- Feeds and empties eight wells at once, through one dispense and one suction needle for each.
- Datum: middle of the underside. Wells lie 9 mm apart along y, the outer ones at ±31.5 mm.
- Suction needles: 1.3 mm outside. Dispense needles: 0.8 mm outside, 0.5 mm bore, 2.2 mm beside them in x.
- Supporting arm: its face is upright, 6.6 mm from the suction row. It holds 3 mm pins at y ±18 and an M3 screw at y 0, all 9.5 mm up.
- Two tubes, one for buffer and one for waste, arrive from the side opposite the arm, on 4 mm spigots.
- 1 bar of pressure in one circuit, 0.6 bar of suction in the other.
- Salt buffer, disinfectant; must open for cleaning.
- 1,000 a year.

Each row of needles needs a common channel that can be brushed through. I drill two 3.7 mm galleries from end to end and close them with M6 plugs; 1 bar pushes on a plug with only 1.1 N. A gallery has nearly seven times the area of eight dispense bores, so the wells fill evenly.

The suction needles must pass the lower gallery. I set the lower one 2 mm to the left at 9 mm height and the upper one 2 mm to the right at 16 mm, which leaves about 1 mm of wall.

PVC stands the liquids and, unlike acetal, bonds well, and the needles are glued in. Each stands on a flat seat, 5 or 10 mm deep, with a narrower port above it. All seats are cut in one set-up, which keeps the tips level.

The block is milled to 84 x 16 x 27 mm. Pin, screw and spigot holes lie midway between needles, so they miss them.

The model, in CadQuery:

```python
"""Wash head."""

import cadquery as cq

SIDES, LEAD_IN = (-1, 1), 0.3

WELL_PITCH = 9
HEAD_L = 84
HEAD_W = 16
HEAD_H = 27
GALLERY_D = 3.7
PLUG_D = 6
FILL_GALLERY, SUCK_GALLERY = (-2, 9), (2, 16)
FILL_X, SUCK_X = -0.7, 1.5  # a dispense needle clears the well's wall while its suction needle stands in the middle of a U or V bottom
FILL_D = 0.8
SUCK_D = 1.3
FILL_SEAT, SUCK_SEAT, FILL_PORT, SUCK_PORT = 5, 10, 0.65, 1.1  # depths of the needles' flat seats, and the narrower ports above them
NEEDLE_YS = [(i - 3.5) * WELL_PITCH for i in range(8)]
FILL_SPIGOT_Y = 9
SUCK_SPIGOT_Y = 27
SPIGOT_D = 4
SPIGOT_IN = 3
HANG_Z = 9.5
HANG_PIN_Y = 18
PLUG_TAP, PLUG_DRILL, PLUG_DRILL_DEPTH = 4.9, 5, 6.4
GLUE_GAP, PORT_D, HANG_SEAT, HANG_DEPTH, INSERT_D = 0.05, 2, 2.95, 6, 4

BELOW = cq.Workplane("YX")
LEFT = cq.Workplane("ZY", origin=(-HEAD_W / 2, 0, 0))
RIGHT = cq.Workplane("YZ", origin=(HEAD_W / 2, 0, 0))

NEEDLE_SEATS = [(FILL_X, FILL_D, FILL_SEAT, FILL_PORT, FILL_GALLERY[1] - GALLERY_D / 2 + 1),
                (SUCK_X, SUCK_D, SUCK_SEAT, SUCK_PORT, SUCK_GALLERY[1] - GALLERY_D / 2 + 0.5)]


def gallery():
    """A gallery along y with a plug's hole at each end, which ends in a drill's 118 degree cone."""
    plug = (
        cq.Workplane("XY", origin=(0, -HEAD_L / 2, 0))
        .polyline([
            (0, 0),
            (PLUG_D / 2, 0),
            (PLUG_D / 2, PLUG_TAP),
            (PLUG_DRILL / 2, PLUG_TAP),
            (PLUG_DRILL / 2, PLUG_DRILL_DEPTH),
            (0, PLUG_DRILL_DEPTH + 0.3 * PLUG_DRILL),
        ])
        .close()
        .revolve(360, (0, 0, 0), (0, 1, 0))
    )
    bore = cq.Workplane("XZ").circle(GALLERY_D / 2).extrude(HEAD_L / 2, both=True)
    return bore.union(plug).union(plug.mirror("XZ"))


head = (
    cq.Workplane("XY")
    .box(HEAD_W, HEAD_L, HEAD_H, centered=(True, True, False))
    .edges("|Z")
    .fillet(0.5)
)

for x, d, seat, port, through in NEEDLE_SEATS:  # the needles are pushed home dry, and the glue wicks in from the chamfer
    head = (
        head.copyWorkplane(BELOW)
        .pushPoints([(y, x) for y in NEEDLE_YS])
        .cboreHole(port, d + GLUE_GAP, seat, through)
    )
head = (
    head.faces("<Z")
    .edges("%CIRCLE")
    .filter(lambda e: e.IsClosed())
    .chamfer(LEAD_IN)
)

for x, z in (FILL_GALLERY, SUCK_GALLERY):
    head = head.cut(gallery().translate((x, 0, z)))

for y, (x, z) in ((FILL_SPIGOT_Y, FILL_GALLERY), (SUCK_SPIGOT_Y, SUCK_GALLERY)):
    head = (
        head.copyWorkplane(LEFT)
        .pushPoints([(z, y)])
        .cboreHole(PORT_D, SPIGOT_D + 2 * GLUE_GAP, SPIGOT_IN, HEAD_W / 2 + x)
    )

head = (
    head.copyWorkplane(RIGHT)
    .pushPoints([(s * HANG_PIN_Y, HANG_Z) for s in SIDES])
    .hole(HANG_SEAT, HANG_DEPTH)
    .copyWorkplane(RIGHT)
    .pushPoints([(0, HANG_Z)])
    .hole(INSERT_D, HANG_DEPTH)
)

result = head
```
